A toy drone's battery is a cartridge that slides into the tail. This is its lower half. Sizes in mm from the middle of the cartridge's front end, at the joint with the lid: y rearward, z up.
1. The ABS lid is 27.6 wide and 68 long, with a tongue 0.5 thick and 0.6 deep, set in 0.5 from the outline. Children must not be able to open the joint.
2. Hold a cell 25 x 32 x 9 from y 32.5 to 64.5, stuck to the floor with foam tape 18 x 24 x 0.3. The aircraft's tail face is at y 65; knocks land behind it.
3. Hold a board 25 x 18 x 0.8, its corners rounded to 1.5, centred at y 10.2, underside z -2.8, with 1.7 holes at x ±10, y 3.7. Its 10 wide socket opens forward, its micro-USB sideways at +x, y 13.6. Two posts of the lid keep it down at the holes.
4. Slide in a bay 28 wide with rails at z -6.3.
5. Give a fingertip hold in a notch below, 15 wide, from y 56 back.
6. 200,000 a year.

The cell leaves no room for screws: with 1 mm walls the inside is 25.6 mm wide and the cell 25. The halves are therefore welded by ultrasound, which also keeps children out. ABS suits that, and the lid is ABS already. The rim has a step for the lid's tongue, with a bead 0.4 mm wide and 0.3 high on its floor that melts first.

A bulkhead at y 64.8 shuts the cell in. The hollow end behind it takes a knock before the cell does. A low rib in front keeps the cell off the board in a crash.

The board sits on two pegged posts and two plain rests. The nose narrows by 1.2 mm a side over its first 2 mm and is bevelled below, which leads it into the bay. Under the tail, three ribs 0.5 mm high and a 1.2 mm end lip give the fingertip its hold.

The model, in build123d:

```python
"""Battery case. The brief's datum lies at (0, BATTERY_FRONT, BATTERY_SEAM) = (0, -6, 14) here; the axes point the same way."""

import math
from build123d import *

DRAFT = 0.6  # ribs, bosses and bores
TAIL_Y = 59
BATTERY_W = 27.6
BATTERY_FRONT = -6
BATTERY_END = TAIL_Y + 3
BATTERY_LOW = 7.8
BATTERY_SEAM = 14
BATTERY_KEY, BATTERY_NOSE = 2.5, (1.2, 2)  # the lid's bevels fit the bay's mouth one way up only; the nose's taper leads it in
BATTERY_WALL, WELD_STEP, WELD_BEAD = 1.0, (0.5, 0.6), (0.4, 0.3)  # the cartridge's wall; width and height of its step joint and energy director
GRIP_W = 12
GRIP_RIBS = (54.4, 56.4, 58.4)
CELL = (25, 32, 9)
CELL_Y = 42.5
BOARD_T = 0.8
CHARGER, CHARGER_Y, CHARGER_Z, CHARGER_PEGS = (25, 18, BOARD_T), 4.2, 11.2, [(-10, -6.5), (10, -6.5)]
USB_Y = 7.6


def tan(degrees):
    return math.tan(math.radians(degrees))


def both(x, y):
    return [(x, y), (-x, y)]


def mitres(points):
    """For each corner of a closed outline, the step that moves both its sides inward by 1."""
    ring = [Vector(p[0], p[1]) for p in points]
    turn = math.copysign(1, sum(a.cross(b).Z for a, b in zip(ring, ring[1:] + ring[:1])))
    normals = [Vector(0, 0, turn).cross(b - a).normalized() for a, b in zip(ring, ring[1:] + ring[:1])]
    return [(m + n) / (1 + m.dot(n)) for m, n in zip(normals[-1:] + normals, normals)]


def prism(points, z0, z1, draft=DRAFT, inset=0.0, true_at=None):
    """A drafted prism that narrows from z0 to z1. The outline is true at z0, or at true_at."""
    true_at, way = z0 if true_at is None else true_at, math.copysign(1, z1 - z0)
    rings = [[Vector(*p, z) + m * (inset + tan(draft) * way * (z - true_at)) for p, m in zip(points, mitres(points))] for z in (z0, z1)]
    return Solid.make_loft([Wire.make_polygon(ring) for ring in rings], ruled=True)


def rectangle(x0, x1, y0, y1):
    return [(x0, y0), (x1, y0), (x1, y1), (x0, y1)]


def rib(x0, x1, y0, y1, root, tip, draft=DRAFT):
    """A drafted rib, or the steel of a slot, with its sizes at the tip."""
    return prism(rectangle(x0, x1, y0, y1), root, tip, draft, true_at=tip)


def post(at, d, root, tip, draft=DRAFT):
    """A drafted post, or the pin of a hole, with its diameter at the tip."""
    plane = Plane((at[0], at[1], root), x_dir=(1, 0, 0), z_dir=(0, 0, tip - root))
    if not draft:
        return Solid.make_cylinder(d / 2, abs(tip - root), plane)
    return Solid.make_cone(d / 2 + tan(draft) * abs(tip - root), d / 2, abs(tip - root), plane)


def across(profile, half=60):
    """An outline of (y, z) drawn out along x."""
    return Solid.extrude(Face(Wire.make_polygon([(-half, y, z) for y, z in profile])), (2 * half, 0, 0))


def along(profile, y0=-80, y1=80):
    """An outline of (x, z) drawn out along y."""
    return Solid.extrude(Face(Wire.make_polygon([(x, y0, z) for x, z in profile])), (0, y1 - y0, 0))


def pair(*shapes):
    """Features of the +x side, and their mirror images."""
    return [s for shape in shapes for s in (shape, shape.mirror(Plane.YZ))]


BATTERY_SIDE = [(BATTERY_W / 2 - BATTERY_NOSE[0], BATTERY_FRONT), (BATTERY_W / 2, BATTERY_FRONT + BATTERY_NOSE[1]), (BATTERY_W / 2, BATTERY_END)]
BATTERY_OUTLINE = BATTERY_SIDE + [(-x, y) for x, y in BATTERY_SIDE[::-1]]
RECEPTACLE = (10, 7, 5.2)
CHARGER_TOP = CHARGER_Z + BOARD_T


def battery_form(end, inset=0.0, past=0.0):
    """One half of the cartridge, from the seam to its end: BATTERY_LOW for this half, a height above the seam for the lid."""
    way, (rise, run) = math.copysign(1, end - BATTERY_SEAM), BATTERY_NOSE
    level, corner = end - way * inset * math.hypot(rise, run) / run, BATTERY_W / 2 - 0.1 - inset * math.sqrt(2)
    with BuildPart() as form:
        add(prism(BATTERY_OUTLINE, BATTERY_SEAM - way * past, end - way * inset, 1, inset, true_at=BATTERY_SEAM))
        add(across([(BATTERY_FRONT - run, level - 2 * way * rise), (BATTERY_FRONT + 3 * run, level + 2 * way * rise), (BATTERY_FRONT - run, level + 2 * way * rise)]),
            mode=Mode.SUBTRACT)
        if way > 0:
            add(pair(along([(corner + 2, end - BATTERY_KEY - 2), (corner + 2, end + 1), (corner - BATTERY_KEY - 1, end + 1)])), mode=Mode.SUBTRACT)
    return form.part


def battery_openings(top):
    """For the receptacle and for the micro-USB plug."""
    way, half = 1 if top else -1, RECEPTACLE[0] / 2 + 0.1
    return [rib(-half, half, BATTERY_FRONT - 1, BATTERY_FRONT + 2, BATTERY_SEAM - way, CHARGER_TOP + RECEPTACLE[2] + 0.1 if top else CHARGER_TOP - 0.1, 3),
            rib(BATTERY_W / 2 - 2, BATTERY_W / 2 + 1, USB_Y - 4.2, USB_Y + 4.2, BATTERY_SEAM - way, CHARGER_TOP + 3.2 if top else CHARGER_TOP - 0.5, 3)]


def seam_ring(outer, inner, root, tip, lean=0.0):
    """A band round the cartridge's seam, between two insets from its outline."""
    return prism(BATTERY_OUTLINE, root, tip, lean, outer) - prism(BATTERY_OUTLINE, 2 * tip - root, root, lean, inner, true_at=root)


def bulkhead(end):
    """Shuts the cell in, inside the airframe; the hollow end behind it takes a knock."""
    y = CELL_Y + CELL[1] / 2 + 0.3
    return rib(-BATTERY_W, BATTERY_W, y, y + BATTERY_WALL, end, BATTERY_SEAM, 0.5) & battery_form(end, BATTERY_WALL / 2)


def grip(z, way):
    """Ribs and an end lip for a fingertip; with way -1 they stand down from z, under the case."""
    ribs = [(y, 0.5) for y in GRIP_RIBS] + [(BATTERY_END - 1.6, 1.2)]
    return [rib(-GRIP_W / 2 + 0.2, GRIP_W / 2 - 0.2, y, y + BATTERY_WALL, z - way * 0.1, z + way * h, 5) for y, h in ribs]


CHARGER_POSTS = [(x, CHARGER_Y + y) for x, y in CHARGER_PEGS]
CHARGER_RESTS = both(10.5, CHARGER_Y + CHARGER[1] / 2 - 1)

floor = BATTERY_LOW + BATTERY_WALL
with BuildPart() as case:
    add(battery_form(BATTERY_LOW))
    chamfer(case.edges().group_by(Axis.Z)[0].filter_by(Axis.Y), 0.5)
    add([battery_form(BATTERY_LOW, BATTERY_WALL, 1), *battery_openings(False)], mode=Mode.SUBTRACT)
    add([bulkhead(BATTERY_LOW), *grip(BATTERY_LOW, -1)])
    add([post(at, 2.6, floor - 0.2, CHARGER_Z) for at in CHARGER_POSTS] + [post(at, 1.4, floor - 0.2, CHARGER_Z) for at in CHARGER_RESTS])
    add([post(at, 1.45, CHARGER_Z, CHARGER_TOP - 0.1, 4) for at in CHARGER_POSTS])
    add(rib(-8, 8, CELL_Y - CELL[1] / 2 - 1.4, CELL_Y - CELL[1] / 2 - 0.4, floor - 0.2, floor + 3))  # keeps the cell back in a crash
    (w, h), (bead_w, bead_h) = WELD_STEP, WELD_BEAD  # the bead on the step's floor melts into the lid's tongue
    add(seam_ring(BATTERY_WALL - w - 0.05, BATTERY_WALL + 0.05, BATTERY_SEAM, BATTERY_SEAM - h), mode=Mode.SUBTRACT)
    bead = seam_ring(BATTERY_WALL - (w + bead_w) / 2, BATTERY_WALL - (w - bead_w) / 2, BATTERY_SEAM - h, BATTERY_SEAM - h + bead_h, 30)
    add(bead - battery_openings(False))

result = case.part
```
